Levelling rods on a palletizing robot end in ball eyes. Each eye needs a fixed pin standing out from a casting. Take the casting's machined face as datum.

The face has a 16 mm pilot hole, 13 mm deep, and six M4 threads on a 28 mm circle. The rod's centre plane lies 46 mm out. The eye's ball is 19 mm wide with a 14 mm bore, and it must be clamped so that it cannot turn on the pin. The rod pulls and pushes with up to 1.6 kN in work, square to the pin, and with 5.4 kN when the elbow runs slowly onto its stop. Play here shows up as tilt of the load. Three per robot make 900 a year. Indoor use, some dust.

A side load 46 mm from the face makes this a bending problem. The ball sets 14 mm at the outer end, but the pin needn't be that thin all the way. Behind the ball I step it up to 19 mm, which also gives the ball a shoulder. At the stem's root the working load gives 1,600 × 41 = 66 N m, or about 97 MPa, and the stop 5,400 × 41 = 221 N m, or about 330 MPa. That calls for 42CrMo4, and the corner there is eased by 0.8 mm.

A flange 37 mm across and 5 mm thick spreads the moment on the casting and takes the six screws. A spigot 12 mm long locates it in the pilot hole, so the screws do not locate anything.

The journal stops 0.5 mm short of the ball's outer face. A washer under an M6 screw in the pin's end therefore presses on the ball, not on the pin. The pin is turned from bar in two chuckings.

The part in build123d (millimetres):

```python
"""Rod pin."""

import math
from functools import cache
from typing import NamedTuple
from build123d import *

class Holes(NamedTuple):
    """Holes along z: their centres, their diameter or thread, the level of the mouth and that at which the full size ends."""
    at: tuple
    d: float
    top: float
    end: float
    through: bool = False


def polar(radius, angle, about=(0, 0)):
    return (about[0] + radius * math.cos(math.radians(angle)), about[1] + radius * math.sin(math.radians(angle)))


def ring(circle, count, start=0, about=(0, 0)):
    return tuple(polar(circle / 2, start + 360 * k / count, about) for k in range(count))


CENTRE = ((0, 0),)
LEAD = 0.6  # lead-in chamfers
FIT = 0.03  # comes off a spigot
PITCH = {3: 0.5, 4: 0.7, 5: 0.8, 6: 1, 8: 1.25, 10: 1.5, 12: 1.75, 14: 2, 20: 1.5, 25: 1.5, 40: 1.5}
CLEAR = {3: 3.4, 4: 4.5, 5: 5.5, 6: 6.6, 8: 9, 10: 11, 12: 13.5}
RUN_OUT = 2.5  # pitches drilled under a blind thread
REAR_ROD_PLANE = 216
POST_FACE = 170
ROD_D = 14
BALL_WIDTH = 19
PIN_FLANGE_D, PIN_FLANGE, PIN_STEM_D, PIN_SPIGOT_D, PIN_SPIGOT, PIN_CIRCLE = 37, 5, 19, 16, 12, 28
PIN_REACH = REAR_ROD_PLANE - POST_FACE
PIN_HOLES = Holes(ring(PIN_CIRCLE, 6), CLEAR[4], PIN_FLANGE, 0, True)
PIN_TAP = 12


def chamfered(corners):
    """Corners (r, z) of a turned profile; (r, z, c) is chamfered by c."""
    points = []
    for k, corner in enumerate(corners):
        if len(corner) > 2 and corner[2]:
            for other in (corners[k - 1], corners[k + 1 - len(corners)]):
                share = corner[2] / math.dist(corner[:2], other[:2])
                points.append(tuple(a + (b - a) * share for a, b in zip(corner[:2], other)))
        else:
            points.append(corner[:2])
    return points


def section(*corners):
    """The half section of a turned piece, to be revolved about z."""
    return Face(Wire.make_polygon([(r, 0, z) for r, z in chamfered(corners)]))


def cut_holes(holes, corners, frame):
    """Takes a profile (r, depth) away at each centre."""
    way = math.copysign(1, holes.end - holes.top)
    tool = Solid.revolve(section(*[(r, holes.top + way * depth) for r, depth in corners]), 360, Axis.Z)
    add([frame * Pos(at) * tool for at in holes.at], mode=Mode.SUBTRACT)


def point(d):
    """The length of a drill's point."""
    return d / 2 / math.tan(math.radians(70))


def drill(holes, frame=Location()):
    r, depth = holes.d / 2, abs(holes.end - holes.top) + holes.through / 2
    cut_holes(holes, [(0, -0.2), (r, -0.2), (r, depth), (0, depth + point(holes.d))], frame)


def tap(holes, frame=Location(), pitch=None):
    """Tapped holes, with the core hole that goes on under a blind thread."""
    pitch = pitch or PITCH[holes.d]
    r, core, depth = holes.d / 2, holes.d - pitch, abs(holes.end - holes.top)
    under = [(r, depth + 0.5), (0, depth + 0.5)] if holes.through else [(r, depth), (core / 2, depth), (core / 2, depth + RUN_OUT * pitch), (0, depth + RUN_OUT * pitch + point(core))]
    cut_holes(holes, [(0, -0.2), (r, -0.2), *under], frame)


def pin_end(reach, stem):
    """From the stem's shoulder along the journal that carries a rod end's ball."""
    journal = (ROD_D - 0.02) / 2
    return ((stem, reach - BALL_WIDTH / 2, 1), (journal, reach - BALL_WIDTH / 2), (journal, reach + BALL_WIDTH / 2 - 0.5, LEAD), (0, reach + BALL_WIDTH / 2 - 0.5))


def pin_tap(reach):
    return Holes(CENTRE, 6, reach + BALL_WIDTH / 2 - 0.5, reach + BALL_WIDTH / 2 - 0.5 - PIN_TAP)


def rod_pin_profile():
    spigot = (PIN_SPIGOT_D - FIT) / 2
    return ((0, -PIN_SPIGOT), (spigot, -PIN_SPIGOT, LEAD), (spigot, 0), (PIN_FLANGE_D / 2, 0), (PIN_FLANGE_D / 2, PIN_FLANGE, 0.5), (PIN_STEM_D / 2, PIN_FLANGE, 0.8), *pin_end(PIN_REACH, PIN_STEM_D / 2))


@cache
def make_rod_pin():
    with BuildPart() as pin:
        revolve(section(*rod_pin_profile()))
        drill(PIN_HOLES)
        tap(pin_tap(PIN_REACH))
    return pin.part


result = make_rod_pin()
```
